- Fixed half of the fold hinge for a drone's rear arm. Datum: x outward along the arm's axis, y toward the upright hinge pin, which is at x 0, y 28.
- Frame block: 32 mm bore from x -8 to -58; vertical M4 screws at x -41, one from above and one from below, and a 4 mm dowel at x -31 from the aircraft's top.
- Moving half: lug of 8 mm radius, 18 mm thick over its bush flanges. Folded 110 degrees, its heel rests at y 19. Its half cone tapers from 42 to 40 mm over x 9 to 23, with 15 degree wedge flanks; a sleeve clamps both halves there.
- Pin: 6 mm shoulder screw with M5 nut. Springs, 12.5 mm wide, press an oblong pad, 12.3 x 8.9 mm, on the upper flange.
- A 9 mm cable runs along the axis and bends with the arm.
- Load: 98 N up at x 421.
- One left and one right, turned over: 120 a year.

Most of this piece is round about the arm's axis, so I turn it from 7075 and then mill the fork and the split.

A 31.9 mm spigot, 42 mm long, leaves 0.1 mm for glue in the block. By the flange, where the bending is greatest, it carries 98 N x 432 mm on 2,166 mm³: about 20 MPa. M4 threads in both walls take the two screws. The dowel hole also goes through both, because the left piece is fitted upside down.

Outside the block, half a cone remains, with a groove whose 15 degree flanks match the moving half. The sleeve drives the wedge home, so vertical play goes as well as sideways play.

The fork is 46 mm high with an 18.3 mm slot, 0.3 mm more than lug and flanges. The upper ear has an oblong slot that keeps the friction pad from turning, and a 13 mm counterbore for the springs. The lower ear is sunk for the nut. The slot's floor, at y 19, is the folded stop. The bore narrows to a 21 mm throat with flared mouths, over which the cable bends.

The model, in FreeCAD:

```python
"""Hinge root."""

import math
import FreeCAD as App
import Part
from FreeCAD import Vector

BREAK = 0.5  # lead-in chamfers
LOCK_X = -41
SOCKET_D = 32
GLUE_GAP = 0.1
CABLE_BORE = 24
THROAT_D = 21
THROAT_FLARE = 2.6
PIN_Y, KNUCKLE_R, HINGE_D = 28, 8, 42
SPIGOT_BACK = -50
FORK_H, FORK_FLOOR, FORK_CORNER, FORK_PLAY, LUG_W = 46, 19, 2.1, 0.3, 14
LUG_FLAT = 3.2
CONE_FROM = 9
CONE_TO = 23
CONE_D = 40
WEDGE_Z, WEDGE_ANGLE, WEDGE_DEPTH, WEDGE_GAP, WEDGE_CORNER = 16, 15, 5, 0.4, 3.1  # the arm's half cone is a wedge, which the sleeve drives into the root's
PIVOT_D = 6
PIVOT_SINK_D = 13
PIVOT_NUT_SINK = 6.5
PAD_L = 12.4
PAD_W = 9
PAD_GUIDE = 4
BUSH_FLANGE = 2
DOWEL_SLIP = 4.02
ROOT_DOWEL_X = -31


def sin(degrees):
    return math.sin(math.radians(degrees))


def cos(degrees):
    return math.cos(math.radians(degrees))


def polygon(points):
    return Part.Face(Part.makePolygon(points + points[:1]))


SPIGOT_R = (SOCKET_D - GLUE_GAP) / 2
HINGE_ROOT_OUTLINE = [(CABLE_BORE / 2 + 1, SPIGOT_BACK), (SPIGOT_R - BREAK, SPIGOT_BACK), (SPIGOT_R, SPIGOT_BACK + BREAK), (SPIGOT_R, -KNUCKLE_R), (HINGE_D / 2, -KNUCKLE_R),
                      (HINGE_D / 2, CONE_FROM), (CONE_D / 2, CONE_TO), (CABLE_BORE / 2, CONE_TO), (CABLE_BORE / 2, 0), (THROAT_D / 2, -THROAT_FLARE), (THROAT_D / 2, -KNUCKLE_R),
                      (CABLE_BORE / 2, -KNUCKLE_R - THROAT_FLARE), (CABLE_BORE / 2, SPIGOT_BACK + 1)]
FORK_LOW = -LUG_W / 2 - BUSH_FLANGE
FORK_HIGH = FORK_PLAY - FORK_LOW
CHIN_ANGLE = 2 * math.degrees(math.atan(LUG_FLAT / KNUCKLE_R))
CHIN = (KNUCKLE_R * sin(CHIN_ANGLE), PIN_Y - KNUCKLE_R * cos(CHIN_ANGLE))  # where a knuckle's flat underside runs into its round


def wedge(gap):
    """In (y, z), all on the pin's side of the split between the half cones. Only the flanks touch: the flats stand a gap further out on the arm than on the root."""
    low, high, slope = gap - WEDGE_DEPTH, gap + WEDGE_DEPTH - WEDGE_GAP, math.tan(math.radians(WEDGE_ANGLE))
    half = [(low, WEDGE_Z + low * slope), (high, WEDGE_Z + high * slope), (high, FORK_H), (PIN_Y, FORK_H)]
    section = polygon([Vector(0, y, -z) for y, z in half] + [Vector(0, y, z) for y, z in reversed(half)])
    solid = section.extrude(Vector(CONE_TO, 0, 0))
    corners = [e for e in solid.Edges
               if abs(e.CenterOfMass.x - CONE_TO / 2) < 0.01 and abs(e.CenterOfMass.z) < HINGE_D / 2]
    return solid.makeFillet(WEDGE_CORNER, corners)


groove = wedge(0)
root = polygon([Vector(x, r, 0) for r, x in HINGE_ROOT_OUTLINE]).revolve(Vector(0, 0, 0), Vector(1, 0, 0), 360)
root = root.cut(groove)  # leaves the half cone

# the fork
points = [Vector(-KNUCKLE_R, PIN_Y, -FORK_H / 2), Vector(-KNUCKLE_R, 0, -FORK_H / 2), Vector(0, 0, -FORK_H / 2),
          Vector(0, PIN_Y - KNUCKLE_R, -FORK_H / 2), Vector(LUG_FLAT, PIN_Y - KNUCKLE_R, -FORK_H / 2),
          Vector(*CHIN, -FORK_H / 2)]
knuckle = Part.Arc(points[-1], Vector(0, PIN_Y + KNUCKLE_R, -FORK_H / 2), points[0]).toShape()
fork = Part.Face(Part.Wire(Part.makePolygon(points).Edges + [knuckle])).extrude(Vector(0, 0, FORK_H))
fork = fork.cut(Part.makeCylinder(CONE_D / 2 - 2, 2 * FORK_H, Vector(-FORK_H, 0, 0), Vector(1, 0, 0)))
root = root.fuse(fork).removeSplitter()

reach = KNUCKLE_R + 1
slot = Part.makeBox(2 * reach, PIN_Y, FORK_HIGH - FORK_LOW, Vector(-reach, FORK_FLOOR, FORK_LOW))
slot = slot.makeFillet(FORK_CORNER, [e for e in slot.Edges if abs(e.CenterOfMass.x) < 0.01])
cuts = [slot]
for side in (-1, 1):  # the ears rise from the barrel on a ramp
    ramp = polygon([Vector(-reach, 0, side * HINGE_D / 2), Vector(-reach, FORK_FLOOR, side * FORK_H / 2), Vector(-reach, 0, side * FORK_H)])
    cuts.append(ramp.extrude(Vector(2 * reach, 0, 0)))
root = root.cut(cuts).removeSplitter()

r, c = PAD_W / 2, (PAD_L - PAD_W) / 2
pad = Part.Wire([
    Part.LineSegment(Vector(r, PIN_Y - c, 0), Vector(r, PIN_Y + c, 0)).toShape(),
    Part.Arc(Vector(r, PIN_Y + c, 0), Vector(0, PIN_Y + PAD_L / 2, 0), Vector(-r, PIN_Y + c, 0)).toShape(),
    Part.LineSegment(Vector(-r, PIN_Y + c, 0), Vector(-r, PIN_Y - c, 0)).toShape(),
    Part.Arc(Vector(-r, PIN_Y - c, 0), Vector(0, PIN_Y - PAD_L / 2, 0), Vector(r, PIN_Y - c, 0)).toShape(),
])
root = root.cut(Part.Face(pad).extrude(Vector(0, 0, FORK_H / 2)))
root = root.cut(Part.makeCylinder(PIVOT_SINK_D / 2, FORK_H / 2 - FORK_HIGH - PAD_GUIDE, Vector(0, PIN_Y, FORK_HIGH + PAD_GUIDE)))
root = root.cut(Part.makeCylinder(PIVOT_D / 2, FORK_H / 2, Vector(0, PIN_Y, -FORK_H / 2)))
root = root.cut(Part.makeCylinder(PIVOT_SINK_D / 2, PIVOT_NUT_SINK, Vector(0, PIN_Y, -FORK_H / 2)))
for x, d in ((LOCK_X, 4), (ROOT_DOWEL_X, DOWEL_SLIP)):  # M4 and a dowel hole in both walls, as the left roots go in upside down
    root = root.cut(Part.makeCylinder(d / 2, 2 * SOCKET_D, Vector(x, 0, -SOCKET_D)))

result = root.removeSplitter()
Part.show(result)
```
